On a toy robot's left arm this is the front shell of the forearm, split on the plane of its two axes, with a cuff at the wrist; sizes run from the point where the axes cross, the elbow's leaning 27° toward the body. Up the leaning axis, from 2 mm on, lies the upper arm's eye, 3.8 mm thick with an 11.84 mm hole, in which the forearm turns against a 1 mm rubber ring; 26 mm straight down the fist enters with an 11.6 mm journal, 2.1 mm long below a 14.4 mm flange and grooved 0.68 mm deep for another such ring, and its 3.2 mm wide tab, reaching 5.8 mm above the wrist's face and pointing back at rest, must be stopped at 90° each way against 0.34 N·m. The rear shell has a 4.8 mm screw socket 2.4 mm inward and 13.6 mm down, for a 2.3 x 8 mm tapping screw whose head seats 2.8 mm behind the split, and a 3.26 mm hole 4.2 mm outward and 8.2 mm down; 12 N may push the fist's tip, 66 mm down, and 200,000 are made a year.

Both joints have to close round their neighbours without extra parts, so each shell carries half of a journal above and half of an eye below. It is ABS, moulded with 1.8 mm walls, and draws straight forward off the split.

The elbow's half journal is 11.6 mm across, with a shoulder in front of the eye and a 14.4 mm flange behind it. A groove 0.68 mm deep leaves the ring 0.8 mm, a squeeze of a fifth. At that groove the push gives 12 × 69 / 80 = 10 MPa, if both halves act together.

At the wrist a 1.8 mm wall across the cuff forms the eye. A rib across the inside, 4 mm above the wrist's face, stands 1.6 mm in front of the split. That is half the tab's width, so the tab lands flat on it at 90° to either side.

A 4.6 mm threaded boss and a 3 mm peg reach 1.2 mm into the rear shell and line up the halves.

The model, in CadQuery:

```python
"""Left forearm front, lying on its split: from the point where the axes cross, y points up the forearm, x away from the body and z forward."""

import math
import cadquery as cq

WALL = 1.8
DRAFT, BORE_DRAFT, BOSS_DRAFT = 1.0, 0.6, 0.8
SHUT_CONE = 20
PAST = 1.6  # how far a skin runs on under the parting, so that it holds the spigots
HIGH = 32  # clears every shell
PILOT_D, BOSS_D = 1.8, 4.6
SPIGOT, LEAD_IN = 1.2, 0.3
PEG_D = 3.0
SPIGOT_PLAY = 0.12
GROOVE = (1.3, 0.68)
GROOVE_AT = 0.95
ELBOW_GAP = 2
BEND = 27
FOREARM = 26
FORE = [(-FOREARM + 0.6, -9.7, 9.7, 9.7, 9.7, 2), (-20, -10, 9.6, 9.7, 9.7, 2), (-12.5, -10.5, 10.3, 10.1, 10.1, 2.1), (-5, -10.7, 11.6, 10.5, 10.5, 2.2), (1, -10.5, 11.8, 10.6, 10.6, 2.2), (8, -10, 10.2, 10, 10, 2.2)]
COLLAR_R, JOURNAL_R, FLANGE_R, SPIGOT_BORE, TAB = 6.8, 5.8, 7.2, 3.6, 1.6
ELBOW_EYE = 3.8  # thicker than the wall, as a push on the fist pries at it
CUFF_R, CUFF_H = 11.3, 3.2
FORE_SCREW, FORE_PEG = (-2.4, -13.6), (4.2, -8.2)


def tan(angle):
    return math.tan(math.radians(angle))


def section(y, x0, x1, depth, n, past, tilt=0.0):
    """Half an oval across the link at height y; n is 2 for an ellipse and more for a fuller one. Its sides lean in by the draft."""
    x, wide, high = (x0 + x1) / 2, (x1 - x0) / 2, depth + past
    lean = min(tan(DRAFT) * high, 0.5 * wide)
    turns = [k * math.pi / 400 for k in range(401)]
    rise = [math.sin(t) ** (2 / n) if 0 < k < 400 else 0 for k, t in enumerate(turns)]
    fine = [
        cq.Vector(
            x + (wide - lean * r) * math.copysign(abs(math.cos(t)) ** (2 / n), math.cos(t)),
            y - tilt * (high * r - past),
            high * r - past,
        )
        for t, r in zip(turns, rise)
    ]
    run = [0.0]
    for a, b in zip(fine, fine[1:]):
        run.append(run[-1] + (b - a).Length)
    points = [fine[0]]
    for k in range(1, 14):
        s = run[-1] * k / 14
        i = max(j for j, length in enumerate(run) if length <= s)
        points.append(fine[i] + (fine[i + 1] - fine[i]) * ((s - run[i]) / (run[i + 1] - run[i])))
    points.append(fine[-1])
    ways = [cq.Vector(-lean, -way * tilt * high, way * high).normalized() * (run[-1] / 14) for way in (1, -1)]
    arch = cq.Edge.makeSpline(points, tangents=ways, parameters=list(range(15)), scale=False)
    return cq.Wire.assembleEdges([arch, cq.Edge.makeLine(points[-1], points[0])])


def even(rows, count=24):
    """Rows at even steps, on curves that pass through the given ones and never overshoot them."""
    steps = [math.hypot(b[0] - a[0], max(abs(v - u) for u, v in zip(a[1:4], b[1:4]))) for a, b in zip(rows, rows[1:])]
    rates = [[(v - u) / h for u, v in zip(a, b)] for a, b, h in zip(rows, rows[1:], steps)]
    slopes = [rates[0], *([2 * p * q / (p + q) if p * q > 0 else 0 for p, q in zip(a, b)] for a, b in zip(rates, rates[1:])), rates[-1]]
    out = []
    for i in range(count):
        s, k = i * sum(steps) / (count - 1), 0
        while k < len(steps) - 1 and s > steps[k]:
            s, k = s - steps[k], k + 1
        t, h = s / steps[k], steps[k]
        out.append([(1 + 2 * t) * (1 - t) ** 2 * a + t * (1 - t) ** 2 * h * p + t * t * (3 - 2 * t) * b + t * t * (t - 1) * h * q for a, b, p, q in zip(rows[k], rows[k + 1], slopes[k], slopes[k + 1])])
    return out


def laid(table, wall):
    """The rows of the front half, drawn in by wall."""
    rows = [(y, x0, x1, front, n) for y, x0, x1, front, _, n in table]
    near = [(rows[max(k - 1, 0)], rows[min(k + 1, len(rows) - 1)]) for k in range(len(rows))]
    rows = [(r[0], *(r[i] + way * wall * min(math.hypot(1, (b[i] - a[i]) / (b[0] - a[0])), 1.6) for i, way in ((1, 1), (2, -1), (3, -1))), r[4]) for r, (a, b) in zip(rows, near)]
    for way in (1, -1):
        first, *rest = rows[::way]
        first = (first[0] + way * wall, *first[1:])
        rows = ([first] + [r for r in rest if way * (r[0] - first[0]) > 0.5])[::way]
    return even(rows)


def body(table, wall=0.0):
    """One half of a link, lofted through its rows. The end faces lean in by the draft."""
    rows = laid(table, wall)
    y0, y1 = rows[0][0], rows[-1][0]
    wires = [section(*r, PAST - wall / 4, tan(DRAFT) * (2 * r[0] - y0 - y1) / (y1 - y0)) for r in rows]
    return cq.Workplane(obj=cq.Solid.makeLoft(wires))


def pad(x0, x1, y0, y1, z0, z1, draft=DRAFT, angle=0):
    """A drafted block that narrows upward, or widens if the draft is negative, turned about z."""
    by = (z0 - z1) * tan(draft)
    return (
        cq.Workplane("XY", origin=((x0 + x1) / 2, (y0 + y1) / 2, z0))
        .rect(x1 - x0, y1 - y0)
        .workplane(offset=z1 - z0)
        .rect(x1 - x0 + 2 * by, y1 - y0 + 2 * by)
        .loft(ruled=True)
        .rotate((0, 0, 0), (0, 0, 1), angle)
    )


def pilot(place, d, z0, z1=HIGH, draft=BOSS_DRAFT):
    """Cut from a core: a boss or pin with a chamfered end at z0."""
    r = d / 2
    return (
        cq.Workplane("XZ", origin=(*place, 0))
        .polyline([(0, z0), (r - LEAD_IN, z0), (r, z0 + LEAD_IN), (r + (z1 - z0) * tan(draft), z1), (0, z1)])
        .close()
        .revolve(360, (0, 0), (0, 1))
    )


def post(place, d, z0, z1, draft=BORE_DRAFT):
    """A round drafted post, d across at z0."""
    return cq.Workplane(obj=cq.Solid.makeCone(d / 2, d / 2 - (z1 - z0) * tan(draft), z1 - z0, cq.Vector(*place, z0)))


def spool(steps, at=(0, 0), angle=0, cone=0):
    """A turned form of (radius, length) steps on an axis in the parting; at angle 0 it points along +y, at -90 along +x."""
    (r0, y0), (r1, y1) = steps[0], steps[-1]
    a = math.radians(angle)
    # just under the parting, so that the rim's face doesn't run through the axis
    plane = cq.Plane(origin=(*at, -0.002), xDir=(0, 0, -1), normal=(math.cos(a), math.sin(a), 0))
    return (
        cq.Workplane(plane)
        .polyline([(0, y0 - r0 * tan(cone)), *steps, (0, y1 + r1 * tan(cone))])
        .close()
        .revolve(360, (0, 0), (0, 1))
    )


def eye_pin(steps, angle=0):
    """In a core: the steel of a bore that lies in the parting; its coned ends shut on the cavity."""
    return spool(steps, angle=angle, cone=SHUT_CONE)


def groove(radius, y):
    """Steps for a spool: the seat of a friction ring in a journal of that radius."""
    wide, deep = GROOVE
    return [(radius, y - wide / 2), (radius - deep, y - wide / 2 + 0.05), (radius - deep, y + wide / 2 - 0.05), (radius, y + wide / 2)]


SPIGOT_END = 0.3 + 1.5  # play and flange beyond the eye


def spigot(neck, eye, angle=0):
    """In a skin: collar, journal and flange on which the link turns in the one before it."""
    end = neck + eye + SPIGOT_END
    return spool([(COLLAR_R, -1.5), (COLLAR_R, neck - 0.15), (JOURNAL_R, neck - 0.05), *groove(JOURNAL_R, neck + GROOVE_AT),
                  (JOURNAL_R, end - 1.5), (FLANGE_R, end - 1.38), (FLANGE_R, end - 0.2), (SPIGOT_BORE - 0.5, end)], angle=angle)


def forearm_skin():
    cuff = [(JOURNAL_R - 1, 0), (CUFF_R - 0.9, 0.2), (CUFF_R - 0.25, 0.55), (CUFF_R, 1.2), (CUFF_R, CUFF_H - 1.1), (CUFF_R - 0.25, CUFF_H - 0.45), (CUFF_R - 0.9, CUFF_H - 0.1), (8, CUFF_H + 0.1)]
    return (
        body(FORE)
        .intersect(pad(-40, 40, -50, 0, -3, HIGH, angle=BEND))
        .union(spool(cuff, (0, -FOREARM)))
        .union(spigot(ELBOW_GAP, ELBOW_EYE, BEND))
    )


def forearm_core():
    # The core's block, up to the parting
    bench = cq.Workplane("XY", origin=(0, 110, -15)).box(200, 400, 30)
    # The eye that closes round the next link's spigot, and the rib that its tab meets
    eye_end = -FOREARM + WALL
    eye = eye_pin([(JOURNAL_R + SPIGOT_PLAY, -FOREARM - 1), (JOURNAL_R + SPIGOT_PLAY, eye_end + 1.2)])
    rib = pad(-15, 15, eye_end + SPIGOT_END + 0.4, eye_end + SPIGOT_END + 1.8, TAB, HIGH, -BORE_DRAFT)
    return (
        body(FORE, WALL)
        .intersect(pad(-40, 40, -50, -WALL, -3, HIGH, angle=BEND))
        .union(eye_pin([(SPIGOT_BORE, -3), (SPIGOT_BORE, 10)], BEND))
        .union(spool([(JOURNAL_R - 1, WALL), (FLANGE_R + 0.3, WALL + 0.15), (FLANGE_R + 0.3, 4)], (0, -FOREARM)))
        .union(bench)
        .union(eye)
        .cut(rib)
        # The boss that takes the screw's thread; its end is the pilot that locates the other half
        .cut(pilot(FORE_SCREW, BOSS_D, -SPIGOT))
        .union(post(FORE_SCREW, PILOT_D + 0.04, -SPIGOT - 0.5, 7.8, 0.5))
        .cut(pilot(FORE_PEG, PEG_D, -SPIGOT))
    )


result = forearm_skin().cut(forearm_core())
```
